We need an arm that carries a soldering iron on a small sprung slide. Datum: centre of the slide carriage's mounting face; x outwards, y forwards, z up.

- Carriage: M3 threads, 3 deep, at y ±7.5, z ±8.
- Iron clamp, 12 mm thick: seated at z -0.5 on two M4 x 35 screws at x 0, y 52 and 66. An air block hangs from the same screws below and needs 8 mm of thread. The iron's axis is at y 87.
- Hanger: a 4 mm shoulder screw with M3 thread at x 8, y 0, shoulder seated at z 4.5, inside a 6 mm spring. The bridge above has its underside at z 17.5; the arm must strike it after 5 mm of lift.
- Proximity sensor, M5 x 0.5, 25 long, with two nuts: x 4, y 33, lower end at z -18.9.
- Needle post: 6 mm shank, 11 long, entering from outside at y 19, z 6.5; its turn must be lockable.

Worst load is 150 N upwards at the iron, 300 N in a stall. Low weight keeps the touch light. 200 a year.

Weight rests on the workpiece, so the arm is milled from 6061-T6 and is tall only where something needs it. Over the carriage it is 25 mm high: the top at z 12.5 leaves exactly 5 mm under the bridge. It also houses the spring in a 7 mm pocket 8 mm deep, and the post's reamed hole with an M3 locking screw from the front.

Forward of that it drops to a bar 12 mm high. The M4 screws then keep 35 - 12 - 12 = 11 mm for the air block, and the sensor's nuts clamp from both sides.

The weakest place is the sensor's hole. At 150 N and 54 mm, 8.1 N m acts on about 13.8 x 12 mm: 25 MPa, or 49 MPa in a stall, far below the alloy's yield.

The carriage screws sit 6.5 mm deep in the 16 mm thickness, so 12 mm screws enter the carriage by 2.5 mm and can't bottom.

CAD program (build123d, mm):

```python
"""Iron arm. The brief's datum lies at (-59, 0, 163.5) here; x runs inwards and y backwards, opposite to the brief's, and z is up in both."""

import math
from typing import NamedTuple
from build123d import *

X, Y, Z = Vector(1, 0, 0), Vector(0, 1, 0), Vector(0, 0, 1)
PITCH = {2.5: 0.45, 3: 0.5, 4: 0.7, 5: 0.8, 6: 1.0}  # ISO metric coarse
CLEAR = {2.5: 2.9, 3: 3.4, 4: 4.5, 5: 5.5}  # ISO 273, medium
LEAD_IN = 0.4  # chamfer at the mouth of a seat
POINT = 0.3  # length of a drill's point, in diameters


class Bore(NamedTuple):
    """A hole that starts at a point and runs along a direction; kind is drill, tap or ream; sink is a counterbore's diameter and depth."""
    kind: str
    d: float
    depth: float
    at: Vector
    way: Vector
    through: bool = False
    sink: tuple = ()
    fine: float = 0

    @property
    def pitch(self):
        return self.fine or PITCH[self.d]

    @property
    def drill(self):
        return {"drill": self.d, "ream": round(self.d - 0.15, 2)}.get(self.kind) or self.d - self.pitch

    @property
    def drilled(self):
        return self.depth + (0 if self.kind == "drill" or self.through else 1 if self.kind == "ream" else 3 * self.pitch)


def bores(kind, d, depth, way, *points, **more):
    return [Bore(kind, d, depth, Vector(p), way, **more) for p in points]


def facing(at, z, x=None):
    return Location(Plane(Vector(at), x_dir=x, z_dir=z))


def square(a, b=None):
    return [(i * a / 2, j * (b or a) / 2) for i in (-1, 1) for j in (-1, 1)]


PLATE_T = 12
FACE = -PLATE_T / 2


class Guide(NamedTuple):
    """A miniature ball rail and its carriage."""
    rail_w: float
    rail_h: float
    pitch: float
    sink: float
    height: float
    gap: float
    width: float
    length: float
    steel: float
    holes: tuple
    deep: float


RAIL_12 = Guide(12, 8, 25, 4.5, 13, 3, 27, 45.4, 32.4, (20, 20), 3.5)
RAIL_9 = Guide(9, 6.5, 20, 3.5, 10, 2, 20, 39.9, 29.9, (16, 15), 3)  # the long carriage bears 18.6 N m
BLOCK_X = (-49, FACE - RAIL_12.height)
BLOCK_Z = (144, 181)
FLOAT = 5
FLOAT_Z = 163.5
BRIDGE_T = 3
ARM_X, ARM_Y, ARM_Z = (-75, BLOCK_X[0] - RAIL_9.height), (-26, 12), (151, BLOCK_Z[1] - FLOAT)
BAR_X, BAR_END, BAR_TOP = -53, -74, 163
HANGER_AT = (-67, 0)
HANGER_L = 16
PROBE_AT = (-63, -33)
PROBE_D = 5
HANGER_Z = BLOCK_Z[1] + BRIDGE_T - HANGER_L
STACK_AT = [(-59, y) for y in (-66, -52)]
POST_Y = -19
POST_Z = 170
POST_SHANK = 6
POST_IN = 11
ARM_HOLES = {
    "carriage": bores("drill", CLEAR[3], ARM_X[1] - ARM_X[0], X, *[(ARM_X[0], y, FLOAT_Z + z) for z, y in square(*RAIL_9.holes)], through=True, sink=(6, 6.5)),
    "hanger": bores("tap", 3, ARM_Z[1] - HANGER_Z + 8.5, -Z, (*HANGER_AT, ARM_Z[1]), sink=(7, ARM_Z[1] - HANGER_Z)),
    "probe": bores("drill", PROBE_D + 0.2, BAR_TOP - ARM_Z[0], -Z, (*PROBE_AT, BAR_TOP), through=True),
    "stack": bores("drill", CLEAR[4], BAR_TOP - ARM_Z[0], -Z, *[(*p, BAR_TOP) for p in STACK_AT], through=True),
    "post": bores("ream", POST_SHANK, POST_IN + 0.5, X, (ARM_X[0], POST_Y, POST_Z)),
    "lock": bores("tap", 3, POST_Y - ARM_Y[0], Y, (ARM_X[0] + 6, ARM_Y[0], POST_Z), through=True),
}


def outline(*corners):
    """A face through (x, y) corners; a third number rounds that corner."""
    face = Face(Wire.make_polygon([c[:2] for c in corners]))
    for x, y, *radius in corners:
        if radius:
            face = face.fillet_2d(radius[0], [face.vertices().sort_by_distance((x, y, 0))[0]])
    return face if face.normal_at().Z > 0 else -face


def oblong(xs, ys, *radius):
    return outline(*[(x, y, *radius) for x, y in ((xs[0], ys[0]), (xs[1], ys[0]), (xs[1], ys[1]), (xs[0], ys[1]))])


def span(face, axis, ends, mode=Mode.ADD):
    """Extrudes a face drawn in (y, z), (x, z) or (x, y) along x, y or z from one coordinate to another."""
    plane, way = {"x": (Plane.YZ.offset(ends[0]), X), "y": (Plane.XZ.offset(-ends[0]), Y), "z": (Plane.XY.offset(ends[0]), Z)}[axis]
    extrude(plane * face, amount=abs(ends[1] - ends[0]), dir=way * math.copysign(1, ends[1] - ends[0]), mode=mode)


def drill(table):
    """Cuts a table of bores; threads are drawn at their major diameter, and blind holes end in the drill's point."""
    for b in (b for group in table.values() for b in group):
        r, core = b.d / 2, b.drill / 2
        mouth = [(b.sink[0] / 2, 0), (b.sink[0] / 2, b.sink[1]), (r, b.sink[1])] if b.sink else [(r + LEAD_IN, 0), (r, LEAD_IN)] if b.kind == "ream" else [(r, 0)]
        end = [(0, b.depth)] if b.through else [(core, b.depth), (core, b.drilled)] * (b.kind != "drill") + [(0, b.drilled + POINT * b.drill)]
        with Locations(facing(b.at, b.way)):
            add(Solid.revolve(Plane.XZ * outline((0, 0), *mouth, (r, b.depth), *end), 360, Axis.Z), mode=Mode.SUBTRACT)


with BuildPart() as arm:
    span(outline((ARM_X[0], BAR_END), (BAR_X, BAR_END), (BAR_X, ARM_Y[0] - 10), (ARM_X[1], ARM_Y[0] - 4, 6), (ARM_X[1], ARM_Y[1]), (ARM_X[0], ARM_Y[1])), "z", (ARM_Z[0], BAR_TOP))
    span(oblong(ARM_X, ARM_Y), "z", (BAR_TOP, ARM_Z[1]))
    drill(ARM_HOLES)

result = arm.part
```
